- The visible outer half of a toy dinosaur's left arm. It closes the arm and helps to hold the hand.
- Datum: the shoulder axis on the joint plane between the arm's halves; x forward, y up.
- Inner half: the outlines must match. The upper arm is about 22 mm wide and 40 mm long, and the forearm runs forward from its lower end to a wrist about 14 mm high. Two pegs, 2.2 mm across and 2.8 mm long, stand up from the inner half at (-1, -19.5) and (14, -4).
- Hand: a T-shaped tenon enters the wrist, centred at (22.9, -5.4). Its neck is 8 mm wide and 4 mm high, its head 12 mm wide. Half of each width lies in this shell. The wrist's face looks 14 degrees above x.
- The halves are joined for good. Children pull on the hand.
- Left leg: its thigh swings past the back of the upper arm's lower end, less than 1 mm from this shell when the arm is set fully back, 5 degrees from the position drawn. Nothing else limits the arm on its outer side.
- Quantity: 100,000 a year.

This half carries no pivot, so it can be a plain, open shell in ABS, which glues well to a matching half.

- **Form:** the upper arm bulges up to about 10 mm from the joint plane and the forearm about 12 mm, so the arm looks muscular from the side that is seen. Low raised scales break up the surface. Their flanks follow the draw. The upper arm narrows toward its lower end, so the left thigh can pass behind it. With less than 1 mm to spare, neither the skin nor the scales may stand higher there.
- **Wall:** 1.6 mm, so it cools evenly. The two socket posts are about 4.4 mm across. Solid beyond the sockets, they would be nearly three times the wall, and sinks would show over them on the side that is seen. So a slightly narrower core, 2.1 mm across, runs on from each socket to about 1.6 mm under the skin. Its end is flat and the skin slopes, so the skin over it varies by about 0.3 mm either way. The core leaves 1.1 to 1.3 mm of plastic round it. That is still more than the usual 60 per cent of the wall, so a faint mark may show.
- **Alignment:** two sockets of 2.3 mm, 3.2 mm deep, take the 2.2 mm pegs with a little room at the bottom, so the edges close fully.
- **Hand:** a notch at the wrist, 4.2 mm high and 4.1 mm deep from the joint plane, fits half of the tenon's neck. The wider head sits behind the wall. Once the halves are glued, a pull on the hand bears on plastic and not only on glue.

The mould parts at the joint plane and opens straight.

The part in build123d (millimetres):

```python
"""Left arm outer. The shoulder axis stands at (22, 82.5), the joint plane is z = 0, and the shell lies on its -z side."""

import math
import random
from functools import cache
from build123d import *

WALL, THIN = 2.0, 1.6  # skin shells; limb shells, liners and cases
DRAFT = 0.7  # degrees
SLOPE = math.tan(math.radians(DRAFT))
PILOT = 2.1


def polar(start, length, angle):
    return (start[0] + length * math.cos(math.radians(angle)), start[1] + length * math.sin(math.radians(angle)))


def bearing(a, b):
    return math.degrees(math.atan2(b[1] - a[1], b[0] - a[0]))


SHOULDER, SOCKET_FLOOR = (22, 82.5), 35.5
HEAD = [(-49, -8, 49, -8, 49, 2, 0), (-48, 3, 49, 2, 49, 2, 0), (-54, 12, 49, 10, 50, 2.1, -0.1), (-76, 30, 46, 18, 53, 2.1, 0),
        (-88, 60, 41, 25, 54, 2, 0.1), (-71, 92, 39, 32, 50, 2.2, 0.2), (-35, 109, 41, 39, 44, 2.4, -0.1), (-3, 117, 46, 45, 36, 2.4, -0.2),
        (14, 102, 50, 53, 32, 2.1, -0.1), (26, 108, 54, 63, 28, 2.2, 0), (44, 113, 58, 72, 25, 2.3, 0), (56, 102, 58, 84, 17, 2.2, 0)]
HEAD_SWELLS = [(-1, 80, 30, 24, 30, -10), (22, 80, 40, 19, 52, 6), (-11, 61, 30, 10, -12, 2), (-20, 53, 26, 9, -22, -1.5), (-2, 103, 26, 10, 10, 4)]  # eye socket, muzzle, cheek roll, its crease, brow ridge
THROAT_X = -9
SEAL_T = 3.6
TANK_DEEP = 16
LEG = [(-4, 80, -18, 80, 7, 7, 2, 0), (10, 72, -33, 72, 17, 17, 2, 0), (18, 57, -39, 57, 22, 23, 2.1, 0), (18, 42, -36, 42, 20, 22, 2.1, 0),
       (8, 33, -38, 33, 15, 14, 2.1, 0), (2, 30, -41, 30, 15, 13, 2.1, 0), (21, 27, -43, 27, 21, 19, 2.5, -0.2), (23, 20, -44, 20, 24.5, 22, 2.6, -0.3),
       (24, 12, -40, 12, 26, 23, 2.6, -0.3), (25, 6, -35, 6, 27, 24, 2.6, -0.3)]
SOLE_Y = 12
UPPER_ARM = [(26, 95.5, 18, 95.5, 4.5, 4, 2, 0), (34, 89.5, 9, 88.5, 9.5, 7, 2.2, 0), (32, 78.5, 10, 76.5, 10, 6.5, 2.2, 0), (29, 67, 12, 66, 8.5, 6, 2.2, 0), (26, 57, 16, 56, 6, 4.5, 2, 0)]
LOWER_ARM = [(18, 68, 23, 60, 5, 3.5, 2, 0), (23, 75, 31, 62, 10, 5, 2.2, 0), (31, 83, 38, 70, 11, 7.5, 2.4, 0), (39.5, 85.5, 44.5, 70.5, 12, 12, 2.6, 0), (47, 83, 51, 71, 12.5, 12.5, 2.8, 0)]
ARM_Z, ARM_PEGS = 44, [(21, 63), (36, 78.5)]
ARM_SCALES = [[(31, 92), (18, 97), (9, 84), (12, 62), (17, 68), (24, 80)], [(23, 62), (29, 62), (37, 73), (32, 79), (24, 71)]]
HAND, HAND_LEAN, WRIST = (56, 67.5), 14, -8.5
TENON = (4, 6, 10, 14)  # the hand's tenon (half neck, half head, from, to)
JOURNAL, KEY, KEY_H, KEY_FLOOR, KEYED_T = 11, 5.5, 3, 6.5, 3  # the limbs' pivots
ARM_STOP = (14.5, -93)
STOP_D = 4
CAP_Z = 22.5
LINK_ANGLE = 39
LEG_MIDDLE = 11
CELL_L = 50.3
UPRIGHT = Rot(-90, 0, 0)  # z up
PALM = Pos(HAND) * Rot(0, 0, HAND_LEAN) * UPRIGHT
TANK_Z = -THIN - SEAL_T
SPOUT_X = THROAT_X + TANK_Z - TANK_DEEP / 2


def flowing(rows, steps):
    """Rows at even steps along the smooth curve that the given ones guide."""
    rows = [[2 * a - b for a, b in zip(rows[0], rows[1])], *rows, [2 * a - b for a, b in zip(rows[-1], rows[-2])]]
    out = []
    for i in range((len(rows) - 3) * steps + 1):
        k = min(i // steps, len(rows) - 4)
        t = i / steps - k
        shares = ((1 - t) ** 3, 3 * t**3 - 6 * t**2 + 4, -3 * t**3 + 3 * t**2 + 3 * t + 1, t**3)
        out.append([sum(s * v for s, v in zip(shares, column)) / 6 for column in zip(*rows[k:k + 4])])
    return out


def normals(net):
    def at(i, j):
        along = net[min(i + 1, len(net) - 1)][j] - net[max(i - 1, 0)][j]
        return along.cross(net[i][min(j + 1, len(net[i]) - 1)] - net[i][max(j - 1, 0)]).normalized()

    way = math.copysign(1, at(len(net) // 2, len(net[0]) // 2).Z)
    return [[at(i, j) * way for j in range(len(net[i]))] for i in range(len(net))]


def through(points):
    return Edge.make_spline(points, parameters=list(range(len(points))))


class Skin:
    """One side of a sculpted shell, standing on its seam at z = 0."""

    def __init__(self, rows, swells=(), round_start=False, round_end=True, steps=4, across=24):
        def tip(row):
            x, y = (row[0] + row[2]) / 2, (row[1] + row[3]) / 2
            return [*(c + (v - c) * 0.15 for v, c in zip(row[:4], (x, y, x, y))), row[4] * 0.15, 2, 0]

        net = []
        for x0, y0, x1, y1, height, full, skew in flowing([tip(rows[0])] * round_start + list(rows) + [tip(rows[-1])] * round_end, steps):
            net.append([])
            for k in range(across + 1):
                cos, sin = math.cos(k * math.pi / across), math.sin(k * math.pi / across) * (k < across)
                reach = (abs(cos) ** full + sin**full) ** (-1 / full)
                share = (1 - reach * cos) / 2 + skew * (1 - (reach * cos) ** 2) / 2
                net[-1].append(Vector(x0 + (x1 - x0) * share, y0 + (y1 - y0) * share, height * reach * sin))

        def shaped(p, n):
            lift, here = 0, (p.X, p.Y)
            for x, y, length, breadth, angle, height in swells:
                a, b = polar((0, 0), math.hypot(here[0] - x, here[1] - y), bearing((x, y), here) - angle)
                lift += height * max(1 - (a / length) ** 2 - (b / breadth) ** 2, 0) ** 3
            lean = 0.03 * p.Z * (1 - n.Z)
            return Vector(p.X - n.X * lean, p.Y - n.Y * lean, p.Z + lift * p.Z**2 / (p.Z**2 + min(200, rows[1][4] ** 2 / 4)))

        self.net = [[shaped(p, n) for p, n in zip(*pair)] for pair in zip(net, normals(net))]
        self.normals = normals(self.net)
        self.spots = [(p, n) for pair in zip(self.net, self.normals) for p, n in zip(*pair)]

    def sections(self, depth):
        rows = [[p - n * depth for p, n in zip(*pair)] for pair in zip(self.net, self.normals)]
        for row in rows:
            for edge, first, second in ((0, 1, 2), (-1, -2, -3)):
                row[edge], row[first] = Vector(row[edge].X, row[edge].Y), Vector(row[first].X, row[first].Y, max(row[first].Z, 0.45 * row[second].Z))
        for row in (rows[0], rows[-1]):
            across = (row[-1] - row[0]).normalized().cross(Vector(0, 0, 1))
            row[:] = [p - across * across.dot(p - row[0]) for p in row]
        return rows

    @cache
    def solid(self, depth=0):
        """All that lies deeper than depth under the skin."""
        return Solid.make_loft([Wire([through(row), Edge.make_line(row[-1], row[0])]) for row in self.sections(depth)])

    def rim(self, depth):
        rows = self.sections(depth)
        back, front = [row[0] for row in rows], [row[-1] for row in rows]
        return Face(Wire([through(back), Edge.make_line(back[-1], front[-1]), through(front), Edge.make_line(front[0], back[0])]))

    def height(self, x, y):
        near = sorted(self.spots, key=lambda s: (s[0].X - x) ** 2 + (s[0].Y - y) ** 2)[:4]
        shares = [1 / (0.3 + (p.X - x) ** 2 + (p.Y - y) ** 2) for p, n in near]
        return sum(s * (p.Z - (n.X * (x - p.X) + n.Y * (y - p.Y)) / max(n.Z, 0.2)) for s, (p, n) in zip(shares, near)) / sum(shares)

    def seat(self, near):
        """A place on the seam, with z out of the skin and x along the seam."""
        edge = min(self.rim(0).edges(), key=lambda e: e.distance_to((*near, 0)))
        point = edge.closest_points((*near, 0))[0]
        out = edge.tangent_at(point).cross(Vector(0, 0, 1))
        out *= math.copysign(1, out.dot(min(self.spots, key=lambda s: (s[0] - point).length)[1]))
        return Plane(point, x_dir=out.cross(Vector(0, 0, 1)), z_dir=out).location

    def welt(self, path, width, height):
        """A rounded bead along a path on the skin, fading out at both ends."""
        line, wires = through([Vector(p) for p in path]), []
        for k in range(13):
            at, across = line @ (k / 12), (line % (k / 12)).cross(Vector(0, 0, 1))
            swell = min(1, 0.15 + 2 * math.sin(math.pi * k / 12))
            feet = [at + across * width * share for share in (-0.6, -0.35, 0, 0.35, 0.6)]
            crown = [Vector(p.X, p.Y, self.height(p.X, p.Y) - 1.2 + (height + 1.2) * share * swell) for p, share in zip(feet, (0, 0.75, 1, 0.75, 0))]
            keel = Vector(at.X, at.Y, min(p.Z for p in crown) - 1.5)
            wires.append(Wire([through(crown), Edge.make_line(crown[-1], keel), Edge.make_line(keel, crown[0])]))
        return Solid.make_loft(wires)

    def scales(self, zone, pitch, gap, rise, keep_off=(), seed=1):
        """Raised plates that share out the zone, each by the corners of its foot and top. Their flanks draw along z, so they flatten toward the seam."""
        def inside(p):
            return sum((a[1] > p.Y) != (b[1] > p.Y) and p.X < a[0] + (b[0] - a[0]) * (p.Y - a[1]) / (b[1] - a[1]) for a, b in zip(zone, zone[1:] + zone[:1])) % 2

        dice, sites, out = random.Random(seed), [], []
        spots = [(tuple(p), p, n) for p, n in self.spots]
        for at, p, n in dice.sample(spots, len(spots)):
            room = pitch * dice.uniform(0.8, 1.2)
            if all(math.dist(at, other[0]) > room for other in sites):
                sites.append((at, p, n))
        for at, p, n in sites:
            if n.Z < 0.3 or not inside(p) or any(math.dist(at[:2], centre) < r + 0.55 * pitch for centre, r in keep_off):
                continue
            face = Plane(p, z_dir=n)
            cell = [polar((0, 0), 0.72 * pitch, 60 * k) for k in range(6)]
            for other, q, _ in sites:
                if 0 < math.dist(at, other) < 2 * pitch:
                    x, y = (q - p).dot(face.x_dir), (q - p).dot(face.y_dir)
                    cell = clipped(cell, (x, y), (math.hypot(x, y) - gap) / 2)
            cell = [a for a, b in zip(cell, cell[1:] + cell[:1]) if math.dist(a, b) > 0.9]
            if len(cell) < 4:
                continue
            reach = max(math.hypot(*c) for c in cell) + 0.6
            drops = [(q - p).dot(n) for other, q, _ in spots if math.dist(at, other) < reach]
            low, high = min(drops) - 0.25, max(drops) + rise
            if high - low < 2:
                foot = [face.from_local_coords(c) + Vector(0, 0, low / n.Z) for c in cell]
                top = [face.from_local_coords((0.78 * x, 0.78 * y)) + Vector(0, 0, high / n.Z) for x, y in cell]
                if min(q.Z for q in foot) > 1.5:
                    out.append((foot, top))
        return out


def clipped(cell, way, reach):
    beyond = [(x * way[0] + y * way[1]) / math.hypot(*way) - reach for x, y in cell]
    out = []
    for a, b, da, db in zip(cell, cell[1:] + cell[:1], beyond, beyond[1:] + beyond[:1]):
        out += [a] * (da <= 0) + ([tuple(u + (v - u) * da / (da - db) for u, v in zip(a, b))] if da * db < 0 else [])
    return out


def frustum(foot, top):
    sides = [(foot[k - 1], foot[k], top[k], top[k - 1]) for k in range(len(foot))]
    return Solid(Shell([Face(Wire.make_polygon(corners)) for corners in (foot, top, *sides)])).fix()


def grown(outline, by):
    """The corners of an outline, moved outward."""
    ring = [Vector(p) for p in outline]
    way = math.copysign(1, sum(ring[k - 1].cross(ring[k]).Z for k in range(len(ring))))
    outs = [(ring[k] - ring[k - 1]).normalized().cross(Vector(0, 0, way)) for k in range(len(ring))]
    return [p + (a + b) * (by / (1 + a.dot(b))) for p, a, b in zip(ring, outs, outs[1:] + outs[:1])]


def prism(outline, z0, z1, slope=SLOPE, by=0):
    """An outline drawn from z0 to z1, widening on the way by slope."""
    return frustum(*([p + Vector(0, 0, z) for p in grown(outline, by + slope * abs(z - z0))] for z in (z0, z1)))


def peg(at, d, z0, z1, slope=SLOPE):
    """A round of diameter d at z0, widening toward z1 by slope."""
    base = Plane((*at, z0), x_dir=(0.8, 0.6, 0), z_dir=(0, 0, z1 - z0))
    return Solid.make_cone(d / 2, d / 2 + slope * abs(z1 - z0), abs(z1 - z0), base) if slope else Solid.make_cylinder(d / 2, abs(z1 - z0), base)


def box(x0, x1, y0, y1, z0, z1):
    return Solid.make_box(x1 - x0, y1 - y0, z1 - z0, Plane((x0, y0, z0)))


def rectangle(x0, x1, y0, y1):
    return [(x0, y0), (x1, y0), (x1, y1), (x0, y1)]


def flat(place, x, y, z):
    """Where a point of a placed piece lies in the side view."""
    return tuple((place * Pos(x, y, z)).position)[:2]


def hollowed(outside, room, tongues=()):
    """A shell from its outside, the room in it and the tongues on its rim, which meet only on the seam."""
    on_seam = lambda face: face.bounding_box(optimal=False).size.Z < 0.05 and abs(face.vertices()[0].Z) < 0.05
    inside = Compound([room, *tongues]).faces()
    (seam,), openings = outside.faces().filter_by(on_seam), inside.filter_by(on_seam)
    rim = [Face(seam.outer_wire(), [face.outer_wire() for face in openings])] + [Face(wire) for face in openings for wire in face.inner_wires()]
    return Solid(Shell(rim + [face for face in outside.faces() + inside if not on_seam(face)]))


def limb_skin(rows, outer, **words):
    return Skin([(*row[:4], row[4 if outer else 5], *row[6:]) for row in rows], round_start=True, **words)


CRANIUM = Skin(HEAD, HEAD_SWELLS, steps=5, across=40)
THIGH = {outer: limb_skin(LEG, outer, round_end=False, across=20) for outer in (True, False)}
ARM_SKINS = {outer: [limb_skin(UPPER_ARM, outer, across=14), limb_skin(LOWER_ARM, outer, round_end=False, across=14)] for outer in (True, False)}


def crown(by):
    half = Pos(-SPOUT_X, 0) * UPRIGHT.inverse() * CRANIUM.solid(-by)
    return [half, half.mirror(Plane.XZ)]


def arm(outer, depth):
    with BuildPart() as part:
        add([skin.solid(depth) for skin in ARM_SKINS[outer]])
        add(prism([flat(PALM, x, 0, z) for x, z in rectangle(WRIST - 0.05 - depth, 20, 3, 32)], -1, 30), mode=Mode.SUBTRACT)
        if not outer:
            add(peg((SHOULDER[0], SHOULDER[1] + 0.5), 17 - 2 * depth, ARM_Z - SOCKET_FLOOR - 1 - depth, 2, 0.1))
    return part.part


def journal_bore(at, tip, depth=0):
    """The hollow behind a journal."""
    return peg(at, JOURNAL - 2 * THIN - 0.4 + 2 * depth, tip - KEY_H - KEY_FLOOR + depth, 0.5)


def limb_shell(form, outer, pegs, pivot, tip, relief=()):
    """An outer shell has sockets; an inner one has pegs, and the journal with the square that keys its lever or cap."""
    with BuildPart() as room:
        add(form(outer, THIN))
        if not outer:
            add(journal_bore(pivot, tip))
        add([peg(at, 4.2, -1, 40) for at in pegs], mode=Mode.SUBTRACT)
    with BuildPart() as part:
        add(form(outer, 0))
        if not outer:
            add(peg(pivot, JOURNAL - 0.1, tip, 6))
        for feature in relief:
            add(feature)
        add(hollowed(part.part, room.part), mode=Mode.REPLACE, clean=False)
        if outer:
            add([peg(at, 2.3, -1, 3.2, 0) for at in pegs], mode=Mode.SUBTRACT)
        else:
            add([peg(at, 2.2, -2.8, 0.3, 0) for at in pegs])
            add(Pos(*pivot, tip) * Rot(0, 0, KEY_TURN) * box(-KEY / 2 - 0.06, KEY / 2 + 0.06, -KEY / 2 - 0.06, KEY / 2 + 0.06, -KEY_H, 1), mode=Mode.SUBTRACT)
            add(peg(pivot, PILOT, tip - KEY_H - KEY_FLOOR - 1, tip, 0), mode=Mode.SUBTRACT)
    return part.part


ARM_TIP = ARM_Z - CAP_Z - KEYED_T
KEY_TURN = LINK_ANGLE - LEG_MIDDLE


@cache
def arm_shell(outer):
    fine = [limb_skin(UPPER_ARM, outer, steps=10, across=36), limb_skin(LOWER_ARM, outer, round_end=False, steps=10, across=30)]
    relief = [[frustum(*scale) for scale in skin.scales(zone, 4.2, 0.5, 0.35)] for skin, zone in zip(fine, ARM_SCALES)] if outer else [peg(polar(SHOULDER, *ARM_STOP), STOP_D, ARM_Z - SOCKET_FLOOR + WALL, 2)]
    reach = TENON[0] + 0.1
    with BuildPart() as part:
        add(limb_shell(arm, outer, ARM_PEGS, SHOULDER, ARM_TIP, relief))
        if outer:  # cores run on from the sockets, against sinks over the posts
            add([peg(at, 2.1, 3, skin.height(*at) - THIN, -SLOPE) for skin, at in zip(ARM_SKINS[True], ARM_PEGS)], mode=Mode.SUBTRACT)
        add(prism([flat(PALM, x, 0, z) for x, z in rectangle(WRIST - THIN - 0.6, WRIST + 1, TENON[2] - 0.1, TENON[3] + 0.1)], reach, -1), mode=Mode.SUBTRACT)
    return part.part


def foot(by):
    home = Pos(0, 0, -SOLE_Y - 0.4) * UPRIGHT.inverse()
    return [home * THIGH[True].solid(-by), home * THIGH[False].solid(-by).mirror(Plane.XY)]


def turned(*profile):
    with BuildPart() as part:
        with BuildSketch(Plane.XZ):
            Polygon(*profile, align=None)
        revolve(axis=Axis.Z)
    return part.part


def make_cell():
    return turned((0, 0), (6.75, 0), (7.15, 0.5), (7.15, 48.6), (6.75, 49.1), (2.55, 49.1), (2.55, CELL_L), (0, CELL_L))


cell = make_cell()
shape = arm_shell(True)
side = -1

with BuildPart() as part:
    add(shape if side > 0 else shape.mirror(Plane.XY), clean=False)

result = part.part
```
